- The fixed axle for a plastic guide roller that keeps a sliding bar in line.
- Datum: the face of an aluminium plate with an M5 thread, square to the face.
- Roller: acetal, bore 9, 14.1 wide, flanges 20 across. Its middle must stand 19 from the face, and it must turn freely.
- An M5 screw with a washer 15 across holds the outer end.
- The roller has to be set to the bar at assembly, by a tenth of a millimetre or so.
- A gear rack passes 11 from the axis, near the plate.
- Side load on the roller: up to 183 N by estimate.
- Wet, with salt spray; no regular greasing.
- 12 are needed each year.

An M5 screw alone makes a poor axle: it is too thin for the 9 mm bore, and tightening it would clamp the roller. A stepped sleeve takes the clamping instead. It is turned from 316, which stays smooth in spray without grease.

The 14 mm foot is 11.9 long and puts the roller at its height. The journal is 8.92 by 14.2, so the roller has 0.08 of play on it and 0.1 between shoulder and washer. The bore is 5.3, so before tightening the sleeve can shift 0.15 any way on its screw, and that sets the roller to the bar.

At the shoulder 183 N act on an arm of 7.1, which gives 21 MPa in the hollow journal. At the plate the arm is 19. That makes 3480 N mm on a foot whose face is 13.4 across inside its chamfer. To stay flat there it needs about 1800 N of screw tension (3480 / 1.94, the core radius of the ring); 520 N would only keep it from tipping over its edge. An M5 tightened to 4 N m gives about 4000 N, so the foot holds, but the screw must be properly tight.

CAD program (OpenSCAD, mm):

```openscad
// Roller sleeve.

$fn = 96;

LEAD_IN = 0.3;
ROLLER_SLEEVE = [[14, 11.9], [8.92, 14.2]];  // [diameter, length] steps
ROLLER_SLEEVE_BORE = 5.3;

eps = 0.01;

// The outline of the two-step sleeve, with each outer edge chamfered.
module half_outline(steps, edge = LEAD_IN) {
    r0 = steps[0][0] / 2;
    r1 = steps[1][0] / 2;
    shoulder = steps[0][1];
    top = shoulder + steps[1][1];

    polygon([
        [0, 0],
        [r0 - edge, 0],
        [r0, edge],
        [r0, shoulder - edge],
        [r0 - edge, shoulder],
        [r1, shoulder],
        [r1, top - edge],
        [r1 - edge, top],
        [0, top]
    ]);
}

// A lathe piece along z from its steps and its through bore.
module turned(steps, bore) {
    length = steps[0][1] + steps[1][1];

    difference() {
        rotate_extrude()
            half_outline(steps);
        translate([0, 0, -eps])
            cylinder(d = bore, h = length + 2 * eps);
    }
}

turned(ROLLER_SLEEVE, ROLLER_SLEEVE_BORE);
```
